Left tail fin of a tube-launched drone, upright in flight and folded forward 90° in the tube. Datum: the hinge pin, which points sideways, and the fin's inner face.
- 4 mm pin, with a bush 5.5 mm outside and 4 mm long to be housed.
- The fin turns between the body's flat side, 0.3 mm inboard of the inner face, and a fixed cheek, 6.9 mm outboard of it, which reaches 7.5 mm above the pin.
- About 0.011 m² of area is needed; side load 6 N.
- Stop: a fixed post with its top 10.1 mm below the pin and its front 10.1 mm behind it.
- A torsion spring of 1.2 mm wire, 16.2 mm outside, with a straight 10 mm leg, needs 3.8 mm of depth in the inner face.
- Folded, the fin must be held down by a wing panel whose underside is 19.5 mm above the pin. The panel's edge is 3.3 mm inboard of the inner face. Below the panel is the body's roof, 16.1 mm above the pin at 9.3 mm inboard.
- Folded, it stays in a 124 mm bore centred 47.3 mm inboard and 17 mm below the pin.
- 200 a year, outdoors.

The side load is small: 6 N about 100 mm above the hinge boss is 0.6 N m, only some 3 MPa in the section there. The hinge is the tighter spot: about the pin the load makes 6 N × 103 mm = 0.62 N m, and the 4 mm bush alone would press up to 42 MPa into its seat, close to PA12's strength of about 45 MPa. It isn't alone: by the time the fin has leaned 2°, its 0.6 mm of play is used up over the 17.5 mm from the root to the cheek's top, and the boss bears on both the body's side and the cheek, which take the rest. So PA12 is enough, printed lying flat and painted, with the bush's seat reamed to 5.55 mm and the bush bonded in.

The fin is 253 mm tall and tapers from 61 to 31 mm in chord, which gives 0.0116 m². Its thickness falls from 6.4 to 5 mm. A 6.6 mm thick boss of 13 mm radius surrounds the pin. A pocket 3.9 mm deep in its inner face takes the coil round an arbor, with a groove for the leg.

The root is cut flat 10 mm below the pin. Upright, that face rests on the post's top; folded, it meets the post's front, so one face serves both stops. The heel's outer corner is bevelled to clear the bore.

At the tip a lug 12 mm wide reaches 9.3 mm inboard. Folded, it lies 0.3 mm under the wing panel and 6 mm in from its edge, and clears the body's roof by 0.3 mm.

CAD program (build123d, mm):

```python
"""Left fin. x aft and y up from the pin, z outward. The right one carries the air probes."""

import math
from build123d import *

LEFT, RIGHT = -1, 1
GLUE = 0.1
FIN_ROOT = -10
FIN_TIP = 243
FIN_TE = 15
FIN_CHORDS = (61, 31)
FIN_T = (6.4, 5)
HINGE_SEAT = 5.55
HEEL_X = 13.5
HEEL_BEVEL = (1.8, 1.2)
LUG_W, LUG_X, LUG_REACH = 12, (16.4, 19.2), 9.3  # folded, the lug at a fin's tip lies under the front wings, which hold it down until they have swung clear
BOSS_T = 6.6
BOSS_R = 13
PROBE_D = 3
PROBE_L = 39
PROBE_X = -49
PROBE_YS = (208, 233)
HOSE_D = 2
HOSE_XS = (-1.6, 1.6)
HOSE_BEND = 6
HOSE_LEAN = 5.6
FIN_CURL = (1.2, 7.5, 1.55, 8.25, 10)
POCKET = 3.9
DUCT_EXIT = (-21.4, -2)
DUCT_WINDOW = (6.1, 10)


def along_x(d, x0, x1):
    return Solid.make_cylinder(d / 2, x1 - x0, Plane.YZ.offset(x0))


def spring_pocket(curl, hand=1, arbor=True):
    """Room for a coil round its arbor, and the groove that takes the leg which leaves it on +x."""
    wire, radius, _, _, leg = curl
    with BuildSketch() as pocket:
        Circle(radius + wire / 2 + 0.6)
        with Locations((radius, hand * leg / 2)):
            Rectangle(wire + 0.3, leg + 1)
        if arbor:
            Circle(radius - wire / 2 - 0.9, mode=Mode.SUBTRACT)
    return pocket.sketch


def lens(y, lead, trail, thickness):
    """A symmetric section across the span at y, about the middle of the hinge boss."""
    chord, mid, h = trail - lead, BOSS_T / 2, thickness / 2
    halves = [[[(lead, y, mid), (lead, y, mid + 0.7 * s * h), (lead + 0.15 * chord, y, mid + s * h), (lead + 0.38 * chord, y, mid + s * h)],
               [(lead + 0.38 * chord, y, mid + s * h), (lead + 0.62 * chord, y, mid + s * h), (lead + 0.8 * chord, y, mid + 0.62 * s * h), (trail, y, mid + 0.45 * s)]] for s in (1, -1)]
    return Wire([*(Edge.make_bezier(*c) for c in halves[0]), Edge.make_line((trail, y, mid + 0.45), (trail, y, mid - 0.45)), *(Edge.make_bezier(*c[::-1]) for c in halves[1][::-1])])


def hose_way(k):
    """Corners of the way from the right fin's root to a probe."""
    x, y, top = DUCT_EXIT[0] + HOSE_XS[k], DUCT_EXIT[1] + 4, PROBE_YS[k]
    return [(x, y), (x + (top - y) * math.tan(math.radians(HOSE_LEAN)), top), (PROBE_X + PROBE_L, top)]


side = LEFT

mid, (under, over) = BOSS_T / 2, LUG_X
with BuildPart() as fin:
    loft([Face(lens(y, FIN_TE - chord, FIN_TE, t)) for y, chord, t in zip((FIN_ROOT, FIN_TIP), FIN_CHORDS, FIN_T)], ruled=True)
    with BuildSketch():
        Circle(BOSS_R)
        Rectangle(HEEL_X, -FIN_ROOT, align=(Align.MIN, Align.MAX))
        with Locations((0, FIN_ROOT)):
            Rectangle(3 * BOSS_R, BOSS_R, align=(Align.CENTER, Align.MAX), mode=Mode.SUBTRACT)
    extrude(amount=BOSS_T)
    with BuildSketch(Plane.XZ):  # clears the launch tube
        Polygon((HEEL_X - HEEL_BEVEL[0], BOSS_T), (HEEL_X, BOSS_T - HEEL_BEVEL[1]), (HEEL_X, BOSS_T), align=None)
    extrude(amount=BOSS_R, both=True, mode=Mode.SUBTRACT)
    with BuildSketch(Plane.XZ.offset(-FIN_TIP)):  # lug
        Polygon((6, mid - 1), (FIN_TE - 2, 0.3), (under, -2.5), (under, -LUG_REACH), (over - 0.8, -LUG_REACH), (over, 1.5 - LUG_REACH), (over, mid - 1.5), (FIN_TE + 0.5, mid + 1), (6, mid + 1), align=None)
    extrude(amount=LUG_W)
    extrude(spring_pocket(FIN_CURL).rotate(Axis.Z, 90), amount=POCKET, mode=Mode.SUBTRACT)
    Cylinder(HINGE_SEAT / 2, 3 * BOSS_T, mode=Mode.SUBTRACT)
    if side == RIGHT:
        with Locations(*[(0, y, mid) for y in PROBE_YS]):
            add(along_x(FIN_T[1] + 0.4, FIN_TE - FIN_CHORDS[1] - 4, PROBE_X + PROBE_L))
            add(along_x(PROBE_D + GLUE, PROBE_X, PROBE_X + PROBE_L), mode=Mode.SUBTRACT)
        for k in range(len(PROBE_YS)):  # each hose is glued into its probe and laid in an open groove, which is filled flush
            with BuildSketch(Plane.XY.offset(mid - HOSE_D / 2 - GLUE)):
                with BuildLine():
                    FilletPolyline(*hose_way(k), radius=HOSE_BEND)
                trace(line_width=HOSE_D + 2 * GLUE)
            extrude(amount=BOSS_T, dir=(0, 0, 1), mode=Mode.SUBTRACT)
        with BuildSketch():
            with Locations((DUCT_EXIT[0], DUCT_EXIT[1] + DUCT_WINDOW[1] / 2 - 2)):
                RectangleRounded(*DUCT_WINDOW, 1.5)
        extrude(amount=BOSS_T, mode=Mode.SUBTRACT)
        mirror(about=Plane.XZ, mode=Mode.REPLACE)

result = fin.part
```
